This part ends each side of a shoulder bar and lets a powered arm swing about a vertical 15 mm pin. The bar is a 20 mm aluminium tube, square to the pin, and its end may come to 22 mm from the pin's axis. The pin stands up from the arm's link and leaves 20 mm between the link's face and a retaining washer. Two bought bushes, 17 mm outside and 9 mm long, of which 1 mm is a flange of 23 mm, run on it. A 6 mm stop pin, 15 mm from the axis, rises 6 mm above the link; it must be free to travel 55° each way from the bar's outward direction and then stop. A load at full reach tips the pin with 85 N m, mostly as twist in the bar. Build 120 a year, for left and right.

The 20 mm on the pin, less two flanges and 0.2 mm of play, leaves an eye 17.8 mm thick. The bushes' centres are then 9.8 mm apart, and 85 N m loads each with 8.7 kN, or 72 MPa on 15 × 8 mm. That calls for a stiff seat, so I mill the head from 7075-T6 with an 18 mm eye radius. A rolled bush has a radius of up to 1 mm under its flange. A sharp mouth would hold the flange up to 1 mm off the eye, and a 0.4 mm lead-in up to 0.6, where the pin leaves only 0.2 mm of play; so both mouths of the bore have a chamfer of 1.2 mm × 45°. That leaves 6.8 mm of each bush backed. Counted on this alone, the centres are 8.6 mm apart and each bush takes 9.9 kN, or 97 MPa, where a steel-backed PTFE bush bears about 140 in slow motion.

The stop runs in a notch 6 mm deep in the lower rim. Since the pin rises only 5 mm past the flange, it clears the floor by 1. Behind the notch 3.3 mm of wall still backs the bush, and 2.1 mm is left at the chamfered rim. The travel is equal both ways, so one part serves both shoulders.

The bar is bonded 28 mm deep. The twist puts 4.8 MPa on the adhesive, and a 4 mm cross pin secures it.

CAD program (build123d, mm):

```python
"""Swing head. The origin is where the bar's axis meets the pin's; z is up, the bar comes from -x, and the link's face lies at z = -13.5.
Many of the sizes and holes listed below belong to other parts of the product, and so do the comments on them."""

import math
from collections import namedtuple
from functools import cache
from build123d import *

X, Y, Z = Vector(1, 0, 0), Vector(0, 1, 0), Vector(0, 0, 1)
UP = (Align.CENTER, Align.CENTER, Align.MIN)
CUT = Mode.SUBTRACT
Bore = namedtuple("Bore", "at along d depth kind blind lead pitch", defaults=("drill", False, 0, 0))
Tube = namedtuple("Tube", "d wall path radius holes", defaults=(0, ()))
SWING = (-20, 90)
FLEXION = (-30, 130)
ELBOW = (0, 130)
HIP_SPREAD = (-10, 30)
PITCH = {3: 0.5, 4: 0.7, 5: 0.8, 6: 1, 8: 1.25}
CLEAR = {3: 3.4, 4: 4.5, 5: 5.5, 6: 6.6}
LEAD = 0.4  # lead-in chamfers
BUSH_LEAD = 1.2  # chamfers at both mouths of the swing head's bore, clear of the radius under a bush's flange
TIGHT = 0.02  # holes for m6 dowels are reamed so much under size
GLUE = 0.1  # play of a tube in its bonded socket
BIG_TUBE = 25
TUBE = 20
THIN_TUBE = 14
INDEX_HOLE = 5.2
INDEX_THREAD = 9
TONGUE = 10
FORK_GAP = 12.2
FORK_W = 25
STOP_PIN, BIG_STOP, STOP_PLAY, STOP_R = 4, 6, 0.2, 10.5
SOCKET_PIN = 46
CRANK = (9, -15.6)  # the knee spring's pin, behind and below the axis
SWIVEL_T = 17.8
SWIVEL_STOP_R = 12
HEAD_H, HEAD_FLOOR, HEAD_END, HEAD_PIN = 25, 22, 50, 37
SWIVEL_DROP = HEAD_H / 2 + 1
PIVOT_D, PIVOT_R, PIVOT_BOSS, PIVOT_STOP_R, PIVOT_NOTCH = 15, 18, 16, 15, 6
SPINE_Y = 150
TEE_H = 25
STEM_FLOOR = 14
TEE_BOLTS = ((-27, 0), (27, 0), (0, 24))  # the last lies 30 deep in the socket, where the tube is hardly bent
SPINE_D = 30
SLIDER_D = 35
PELVIC_T = SPINE_D + 5
NECK_T = SLIDER_D + 5
KEY = (29, 12, 32)
KEY_BOLT = 8
BLOCK_FOOT = 9
BLOCK_SCREW = 21.5
LINK_T, LINK_OUT, LINK_DROP = 13, 102, 36
HINGE_X, HINGE_Z, BRACKET_T, BRACKET_EYE = 15, 67, 8, (42, 42 + PIVOT_BOSS)  # the abduction hinge, behind the shoulder box
LUG_FRONT = BRACKET_EYE[1] + 1 - SPINE_Y
LINK_CLIP = (42, -38)
LOCK_R = 30
LOCK_ANGLE = -10
LOCK_NOSE = 12
UPPER_ARM_HOLES = range(82, 173, 10)
ELBOW_SCREWS = (140, 180)
ARM_T = 10
ARM_BACK = -10
ARM_FACE, ARM_X = ARM_BACK - ARM_T, ARM_BACK - ARM_T / 2
LAP_T = 8
ARM_CLIP_Z = sum(ELBOW_SCREWS) / 2
HUB_RECESS = 4.2
FLANGE_PCD = 32
FLANGE_PIN = 4
HUB_PIN = 58
RIB_X = 7
ARM_STOP_R, ARM_SLOT = 31.5, 80  # the slot for the links' stop pins reaches so many degrees each way from below
OUTPUT_X = -7.5
PILOT_X = 4.5
SPLINE_W = 7.5
SPLINE_PCD = 62
SPLINE_N = 12
CUP_DEEP = 21.3
CUP_PCD = 24
CUP_N = 8
CUP_X = 4
HOUSING_X = 9.5
MOTOR_PLATE_T = 3
SPOT_FACE = 1.3
SPLINE_X = CUP_X + CUP_DEEP
MOTOR_X = SPLINE_X + SPLINE_W
PLATE_TOP = MOTOR_X + MOTOR_PLATE_T
MOTOR_Z = 61.32
BOARD_X = 47.5
SENSOR_D = 5
SENSOR_FOOT = -7
BRAKE_X = 46
BRAKE_EAR = 21.5
MOUNT_PIN = 5
MOUNT_HOLES, MOUNT_PINS = [(y, HINGE_Z + z) for y in (-8, 8) for z in (-8, 8)], [(0, HINGE_Z + z) for z in (-11.5, 11.5)]
BOARD_HOLES = [(y, z) for z in (-20, 28) for y in (-22, 22)]
BRAKE_POSTS = [(s * BRAKE_EAR, MOTOR_Z) for s in (-1, 1)]
COVER_POSTS = [(s * BRAKE_EAR, 72) for s in (-1, 1)]  # the cover's other two screws are the board's lower ones
GLAND_Y = 24
GLAND_Z = 41
SPREAD_DROP, CROSS = 48, 44
ROD_END_SEAT = 26
STAY = (28, -40)
COLLAR_FACE = 16
COLLAR_SCREW = 21
KNEE_SPRING_Y = -21
HEEL_R = 42
PAD_PIN_HEAD = 13
PAD_PIN_FLAT = 3
PAD_PIN_SCREWS = (38, 47)
LUG_T = 4
STRUT_X = 40


def polar(r, angle):
    return r * math.cos(math.radians(angle)), r * math.sin(math.radians(angle))


def bolt_circle(pcd, count, start=0):
    return [polar(pcd / 2, start + 360 * k / count) for k in range(count)]


def stop_pins(ends):
    """The angles of a link's pins that meet the two ends of the base's slot at the ends of its range."""
    return sorted({ends[1] - 90 - ARM_SLOT, ends[0] - 90 + ARM_SLOT})


def tapped(at, along, d, depth, blind=False, pitch=0):
    return Bore(at, along, d, depth, "tap", blind, 0, pitch or PITCH[d])


def reamed(at, along, d, depth, blind=False):
    return Bore(at, along, d, depth, "ream", blind, d + 2 * LEAD)


def across(at, along, d, width):
    """A hole right through a tube or block of that width, about a point in its middle."""
    return Bore(Vector(at) - along * (width / 2), along, d, width)


def other_hand(shape):
    """The strip or tube mirrored in XZ."""
    flip = lambda v: Vector(Vector(v).X, -Vector(v).Y, Vector(v).Z)
    holes = [h._replace(at=flip(h.at), along=flip(h.along)) for h in shape.holes]
    return shape._replace(path=[(x, -y, *rest) for x, y, *rest in shape.path], holes=holes)


def tee_holes(thick):
    return [across((x, 0, z), Y, INDEX_HOLE, TEE_H if x else thick) for x, z in TEE_BOLTS]


def collar_holes(tube):
    return [Bore((COLLAR_FACE, 0, 0), -X, INDEX_HOLE, COLLAR_FACE), tapped((-tube / 2 - INDEX_THREAD, 0, 0), X, 5, INDEX_THREAD + 1), *(tapped((COLLAR_FACE, y, 0), -X, 4, 10) for y in (-COLLAR_SCREW, COLLAR_SCREW))]


def head_holes(bush):
    return [reamed((0, 0, -HEAD_H / 2), Z, bush, SWIVEL_T), across((-HEAD_PIN, 0, 0), Z, 4, TUBE + 4)]


def link_holes(ends):
    """The stop pins of either arm, and the screws and dowels of the output flange."""
    floor, thick = ARM_FACE + HUB_RECESS, OUTPUT_X - ARM_FACE - HUB_RECESS
    pins = [reamed((ARM_FACE, *polar(ARM_STOP_R, angle)), X, BIG_STOP - TIGHT, ARM_T) for a in stop_pins(ends) for angle in (a, 180 - a)]
    return pins + [Bore((floor, y, z), X, CLEAR[4], thick) for y, z in FLANGE_SCREWS] + [reamed((floor, y, z), X, FLANGE_PIN + TIGHT, thick) for y, z in FLANGE_PINS]


SPLINE_HOLES = bolt_circle(SPLINE_PCD, SPLINE_N)
CUP_HOLES = bolt_circle(CUP_PCD, CUP_N, 22.5)
FLANGE_PINS = bolt_circle(FLANGE_PCD, 2)
FLANGE_SCREWS = [spot for k, spot in enumerate(bolt_circle(FLANGE_PCD, CUP_N)) if k % 4]
SWING_STOP, SPREAD_STOP = polar(PIVOT_STOP_R, -sum(SWING) / 2), polar(STOP_R, 90 + sum(HIP_SPREAD) / 2)  # so that one slot serves both sides
LOCK_AT = Vector(LINK_OUT, LUG_FRONT + SWIVEL_T, -LINK_DROP) + Plane.XZ.from_local_coords(polar(LOCK_R, LOCK_ANGLE))
HOLES = {
    "Pelvic tee": tee_holes(PELVIC_T),
    "Neck tee": tee_holes(NECK_T),
    "Spine block": [tapped((s * BLOCK_SCREW, -NECK_T / 2, 0), Y, 4, BLOCK_FOOT) for s in (1, -1)],
    "Spine key": [across((0, 0, 0), -X, KEY_BOLT + 0.1, KEY[0])],
    "Spring seat": [across((0, 0, TEE_BOLTS[2][1] - STEM_FLOOR), Y, INDEX_HOLE, SPINE_D)],
    "Swing head": head_holes(PIVOT_D + 2) + [Bore((0, 0, z), along, PIVOT_D, 3, lead=PIVOT_D + 2 + 2 * BUSH_LEAD) for z, along in ((-HEAD_H / 2, Z), (SWIVEL_T - HEAD_H / 2, -Z))],  # countersunk from both ends
    "Hip head": head_holes(12),
    "Shoulder link left": [tapped(LOCK_AT - Y * SWIVEL_T, Y, LOCK_NOSE, SWIVEL_T, pitch=1), reamed((0, 0, 0), -Z, PIVOT_D, PIVOT_BOSS), reamed((*SWING_STOP, 0), -Z, BIG_STOP - TIGHT, PIVOT_BOSS), reamed((LINK_OUT, LUG_FRONT, -LINK_DROP), Y, PIVOT_D + 2, SWIVEL_T), tapped((*LINK_CLIP, -LINK_T), Z, 4, LINK_T)],
    "Shoulder bracket left": [reamed((HINGE_X, 0, BRACKET_EYE[1]), -Z, PIVOT_D, PIVOT_BOSS), reamed((HINGE_X - PIVOT_STOP_R, 0, BRACKET_EYE[1]), -Z, BIG_STOP - TIGHT, 11, True)]
    + [Bore((0, z - HINGE_Z, y), -X, CLEAR[5], BRACKET_T) for y, z in MOUNT_HOLES] + [reamed((0, z - HINGE_Z, y), -X, MOUNT_PIN + TIGHT, BRACKET_T) for y, z in MOUNT_PINS],
    "Upper arm link": [tapped((ARM_FACE, 0, -z), X, 5, ARM_T) for z in UPPER_ARM_HOLES] + link_holes(FLEXION),
    "Elbow link": [Bore((0, y, z), -X, CLEAR[5], -ARM_BACK) for y, z in MOUNT_HOLES] + [reamed((0, y, z), -X, MOUNT_PIN + TIGHT, -ARM_BACK) for y, z in MOUNT_PINS]
    + [Bore((ARM_BACK + LAP_T, 0, z), -X, CLEAR[5], LAP_T) for z in ELBOW_SCREWS] + [tapped((ARM_BACK + LAP_T, 0, ARM_CLIP_Z), -X, 4, LAP_T)],
    "Forearm hub": [across((ARM_X, 0, -HUB_PIN), Y, 4, THIN_TUBE + 4), *link_holes(ELBOW)],
    "Drive base": [tapped((RIB_X, y, z), -X, 5, RIB_X) for y, z in MOUNT_HOLES] + [reamed((RIB_X, y, z), -X, MOUNT_PIN - TIGHT, RIB_X) for y, z in MOUNT_PINS]
    + [tapped((RIB_X, y, GLAND_Z), -X, 8, RIB_X, pitch=1) for y in (-GLAND_Y, GLAND_Y)] + [tapped((HOUSING_X, y, z), -X, 3, 5.8, True) for y, z in SPLINE_HOLES],
    "Gear housing": [Bore((SPLINE_X, y, z), -X, CLEAR[3], SPLINE_X - HOUSING_X) for y, z in SPLINE_HOLES],
    "Motor plate": [Bore((PLATE_TOP - SPOT_FACE, y, z), -X, CLEAR[3], MOTOR_PLATE_T - SPOT_FACE) for y, z in SPLINE_HOLES] + [tapped((BOARD_X, y, z), -X, 3, 6, True) for y, z in BOARD_HOLES + COVER_POSTS]
    + [tapped((BRAKE_X, y, z), -X, 3, 6, True) for y, z in BRAKE_POSTS],
    "Output shaft": [tapped((x, y, CUP_X), -Z, 5, CUP_X - OUTPUT_X) for x, y in CUP_HOLES] + [tapped((x, y, OUTPUT_X), Z, 4, CUP_X - OUTPUT_X) for x, y in FLANGE_SCREWS]
    + [reamed((x, y, OUTPUT_X), Z, FLANGE_PIN - TIGHT, 6.5, True) for x, y in FLANGE_PINS] + [reamed((0, 0, PILOT_X - 0.5), -Z, SENSOR_D + 0.03, PILOT_X - 0.5 - SENSOR_FOOT, True)],
    "Hip fork": [reamed((0, -FORK_W / 2, 0), Y, 8.02, FORK_W), reamed((SPREAD_STOP[0], -FORK_W / 2, SPREAD_STOP[1]), Y, STOP_PIN - TIGHT, FORK_W), tapped((0, 0, SPREAD_DROP - SWIVEL_DROP), -Z, 8, 16.5), reamed((SWIVEL_STOP_R, 0, SPREAD_DROP - SWIVEL_DROP), -Z, STOP_PIN - TIGHT, 8, True)],
    "Hip cross": [reamed((TONGUE / 2, 0, 0), -X, 10, TONGUE), reamed((0, TONGUE / 2, CROSS), -Y, 10, TONGUE)],
    "Leg fork": [reamed((FORK_W / 2, 0, 0), -X, 8.02, FORK_W), reamed((FORK_W / 2, 0, -STOP_R), -X, STOP_PIN - TIGHT, FORK_W), across((0, 0, -SOCKET_PIN), Y, 4, TUBE + 4),
                 *(tapped((FORK_W / 2, s * CRANK[0], CRANK[1]), -X, 4, (FORK_W - FORK_GAP) / 2) for s in (1, -1))],
    "Knee tongue": [reamed((TONGUE / 2, 0, 0), -X, 10, TONGUE), Bore((0, -BIG_TUBE / 2 - 2, SOCKET_PIN), Y, 4, BIG_TUBE + 11)],
    "Stay arm": [Bore((STAY[0], 0, s * CRANK[0]), -X, CLEAR[4], STAY[0] - FORK_W / 2) for s in (1, -1)],
    "Stay collar": [across((0, 0, 0), X, 4, BIG_TUBE + 7), tapped((FORK_W / 2, 0, KNEE_SPRING_Y), -X, 4, 10), tapped((STAY[0], 0, STAY[1] - 11), Z, 4, 7)],
    "Thigh collar": collar_holes(BIG_TUBE),
    "Shin collar": collar_holes(TUBE),
    "Pad pin": [tapped((-PAD_PIN_HEAD / 2, 0, 0), X, 5, PAD_PIN_HEAD), *(tapped((PAD_PIN_FLAT, 0, z), -X, 3, PAD_PIN_FLAT + 5) for z in PAD_PIN_SCREWS)],
    "Ball boss": [tapped((0, 0, -6), -Z, 8, 12)],
    "Heel pin": [tapped(Z * (s * HEEL_R), Z * -s, 5, 11, True) for s in (1, -1)],
    "Hip stem": [tapped((0, 0, -ROD_END_SEAT), -Z, 8, 20, True)],
    "Strut boss": [tapped((0, 0, STRUT_X - 5), -Z, 6, 13, True)],
    "Upper lug": [reamed((LUG_T / 2, 0, 0), -X, 6.02, LUG_T)],
    "Lower lug": [reamed((LUG_T / 2, 0, 0), -X, 8, LUG_T)],
}
HOLES |= {name.replace("left", "right"): other_hand(Tube(0, 0, (), 0, holes)).holes for name, holes in HOLES.items() if name.endswith("left")}


def toward(at, z, x=None):
    """The place at a point with z, and x if it matters, along these ways."""
    z = Vector(z).normalized()
    x = Vector(x) if x is not None else X if abs(z.X) < 0.9 else Z
    return Plane(Vector(at), x_dir=x - z * x.dot(z), z_dir=z).location


def outline(points, plane=Plane.XY):
    """A face within straight lines."""
    face = Face(Wire.make_polygon(points))
    return plane * (face if face.normal_at().Z > 0 else -face)


def lathe(points):
    """Half the section (radius, z) of a round piece."""
    return outline(points, Plane.XZ)


def lobe(r, half, reach, angle):
    """An eye of radius r whose flanks run to a straight foot, reach away at that angle and twice half wide."""
    touch = polar(r, math.degrees(math.atan2(half, reach) + math.acos(r / math.hypot(half, reach))))
    with BuildSketch() as sketch:
        with BuildLine():
            Polyline(touch, (reach, half), (reach, -half), (touch[0], -touch[1]))
            ThreePointArc((touch[0], -touch[1]), (-r, 0), touch)
        make_face()
    return sketch.sketch.rotate(Axis.Z, angle)


def stop_notch(start, end):
    """The notch in a shoulder pivot's rim in which its stop pin runs from one angle to the other."""
    end_face = lambda a, s: [Vector(polar(r, a)) + Vector(polar(BIG_STOP / 2, a + 90 * s)) for r in (6, 30)][::-s]
    with BuildSketch() as sketch:
        add(outline([*end_face(start, -1), polar(36, (start + end) / 2), *end_face(end, 1)]))
        Circle(PIVOT_STOP_R - BIG_STOP / 2 - STOP_PLAY, mode=CUT)
        fillet(sketch.vertices().sort_by_distance((0, 0, 0))[:2], 2.2)
    return sketch.sketch


def drill_size(hole):
    """The drill that goes before a tap or reamer, and how deep its full diameter goes."""
    if hole.kind == "tap":
        return round(hole.d - hole.pitch + 0.01, 1), hole.depth + (3 * hole.pitch if hole.blind else 0)
    if hole.kind == "ream":
        return round(hole.d - (0.2 if hole.d < 13 else 0.5), 1), hole.depth + (1 if hole.blind else 0)
    return hole.d, hole.depth


def bores(holes):
    """What the drills, reamers and taps take away."""
    tools = []
    for hole in holes:
        r, (core, deep) = hole.d / 2, drill_size(hole)
        mouth = [(hole.lead / 2, 0), (r, hole.lead / 2 - r)] if hole.lead else [(r, 0)]
        floor = [(core / 2, hole.depth), (core / 2, deep), (0, deep + 0.3 * core)] if hole.blind else [(0, hole.depth)]
        section = lathe([(0, -0.2), (mouth[0][0], -0.2), *mouth[not hole.lead:], (r, hole.depth), *floor])
        tools.append(toward(hole.at, hole.along) * Solid.revolve(section, 360, Axis.Z))
    return tools


def seat(at, along, d, depth):
    """A flat-bottomed socket with its lead-in."""
    section = lathe([(0, 0), (d / 2 + LEAD, 0), (d / 2, LEAD), (d / 2, depth), (0, depth)])
    return toward(at, along) * Solid.revolve(section, 360, Axis.Z)


def swivel_head(name, r, stops, deep):
    with BuildPart() as part:
        with BuildSketch(Plane.XY.offset(-HEAD_H / 2)):
            add(lobe(r, HEAD_H / 2, HEAD_FLOOR, 180))
        extrude(amount=HEAD_H)
        with Locations((10, 0, SWIVEL_T - HEAD_H / 2)):
            Box(50, 50, 10, align=UP, mode=CUT)
        with Locations(toward(X * -HEAD_FLOOR, -X)):
            Cylinder(TUBE / 2 + 2, HEAD_END - HEAD_FLOOR, align=UP, rotation=(0, 0, 45))
        add(seat(X * -HEAD_END, X, TUBE + GLUE, HEAD_END - HEAD_FLOOR), mode=CUT)
        with BuildSketch(Plane.XY.offset(-HEAD_H / 2)):
            add(stops)
        extrude(amount=deep, mode=CUT)
        add(bores(HOLES[name]), mode=CUT)
    return part.part


@cache
def make_swing_head():
    half = (SWING[1] - SWING[0]) / 2
    return swivel_head("Swing head", PIVOT_R, stop_notch(-half, half), PIVOT_NOTCH)


result = make_swing_head()
```
